Please draw the small gear, with its shaft, that drives a robot's wrist roll. It meshes with a spur wheel of 54 teeth, module 2, 20°, on a centre distance of 76 mm.

Positions run along the shaft from the gear case's joint face. The wheel's teeth lie from 6 to 26 mm. The neighbouring cover comes up to 4 mm, and a 56 mm bore surrounds the gear as far as 36 mm. There a double-row ball bearing begins, 25 x 52 x 20.6 mm, the only bearing you get. The drive arrives through a splined socket for a 25 mm shaft, 23 teeth of module 1 with 25° flanks, open from 60.5 to 118.5 mm. It is joined blind, at arm's length.

Motor torque is 20 N m, 50 at peak, both ways, at up to 3,300 rpm in grease. 1,500 a year.

A 76 mm centre distance with module 2 leaves 22 teeth. They run from 5 to 27 mm, a millimetre past the wheel on each side, and at 48 mm over the tips they turn free in the 56 mm bore.

At peak the tooth force is 50 N m / 22 mm = 2,270 N. Over 20 mm of common face that bends a tooth with about 170 MPa, and the load reverses, so the gear is 16MnCr5 with case-hardened teeth. It overhangs the bearing by 30 mm, which gives only some 47 MPa in the 25 mm journal.

Gear and shaft are one piece. A 32 mm shoulder locates the bearing at 36 mm, a circlip groove at 56.6 mm holds it, and the journal is ground. A 20 mm neck lets the hob run out before the spline. The last 7 mm taper to 15 mm, so that the end finds its socket.

The part in FreeCAD (millimetres):

```python
"""A4 pinion."""

import math
import FreeCAD as App
import Part
from FreeCAD import Vector

PZ = Vector(0, 0, 1)


def polar(r, angle):
    return Vector(r * math.cos(math.radians(angle)), r * math.sin(math.radians(angle)), 0)


EDGE = 0.5
GRIP = 0.012
SPUR_MODULE = 2
PINION_TEETH = 22
BACKLASH = 0.08
SPLINE_PLAY = 0.03
SPLINE_ANGLE = 25
TIP_D = SPUR_MODULE * (PINION_TEETH + 2)
SEAT_D = 25 + GRIP

# The closed half section (diameter, z), with its square outer corners broken
PINION = [
    (0, 5),
    (TIP_D - 2 * EDGE, 5), (TIP_D, 5 + EDGE),
    (TIP_D, 27 - EDGE), (TIP_D - 2 * EDGE, 27),
    (32, 27), (32, 36 - EDGE), (32 - 2 * EDGE, 36),
    (SEAT_D, 36),
    (SEAT_D, 56.6), (23.9, 56.6), (23.9, 57.9), (SEAT_D, 57.9),  # groove
    (SEAT_D, 60 - EDGE), (SEAT_D - 2 * EDGE, 60),
    (20, 60), (20, 71),
    (24.6 - 2 * EDGE, 71), (24.6, 71 + EDGE),
    (24.6, 103), (15, 110),
    (0, 110),
]
PINION_TEETH_AT = (5, 27)
SPLINE_SIZE, SPLINE_AT = 25, (71, 110)  # involute, module 1


def spin(points):
    """Revolves points (diameter, z) about z."""
    corners = [Vector(d / 2, 0, z) for d, z in points]
    face = Part.Face(Part.makePolygon(corners + corners[:1]))
    return face.revolve(Vector(0, 0, 0), PZ, 360)


def involute(angle):
    return math.tan(angle) - angle


def flanks(module, teeth, pressure, thinning, root, tip, count=3):
    """For each tooth, points up its one flank and down the other. The first tooth lies on x."""
    r, pressure = module * teeth / 2, math.radians(pressure)

    def half(q):
        return ((math.pi * module / 2 - thinning) / (2 * r) + involute(pressure)
                - involute(math.acos(min(1, r * math.cos(pressure) / q))))

    start = max(root, r * math.cos(pressure) - 0.1)
    radii = [root] * (start > root) + [start + (tip - start) * k / (count - 1) for k in range(count)]
    return [[polar(q, 360 * k / teeth + side * math.degrees(half(q))) for q in radii[::-side]]
            for k in range(teeth) for side in (-1, 1)]


def toothed(*tooth_data):
    """The face inside the line of all teeth."""
    sides = flanks(*tooth_data)
    edges = []
    for k in range(0, len(sides), 2):
        rise, fall, following = sides[k], sides[k + 1], sides[(k + 2) % len(sides)]
        edges.append(Part.Arc(*rise[-3:]).toShape())
        edges.append(Part.LineSegment(rise[-1], fall[0]).toShape())
        edges.append(Part.Arc(*fall[:3]).toShape())
        gap = fall[2:] + following[:-2]
        edges += [Part.LineSegment(a, b).toShape() for a, b in zip(gap, gap[1:])]
    return Part.Face(Part.Wire(edges))


def cut_teeth(body, tooth_data, z0, z1):
    wheel = toothed(*tooth_data).extrude(PZ * (z1 - z0))
    gaps = Part.makeCylinder(tooth_data[-1] + 1, z1 - z0).cut(wheel)
    return body.cut(gaps.translated(PZ * z0))


def hobbed(module, teeth, pressure, thinning):
    """Module, teeth, pressure angle, thinning, root radius and tip radius."""
    r = module * teeth / 2
    return module, teeth, pressure, thinning, r - 1.25 * module, r + 1.03 * module


pinion = spin(PINION)
# Turn the seam of the round faces into a tooth gap, so that it splits no tooth
pinion.rotate(Vector(0, 0, 0), PZ, 180 / PINION_TEETH)
pinion = cut_teeth(pinion, hobbed(1, SPLINE_SIZE - 2, SPLINE_ANGLE, SPLINE_PLAY), *SPLINE_AT)
pinion = cut_teeth(pinion, hobbed(SPUR_MODULE, PINION_TEETH, 20, BACKLASH), *PINION_TEETH_AT)

result = pinion.removeSplitter()
Part.show(result)
```
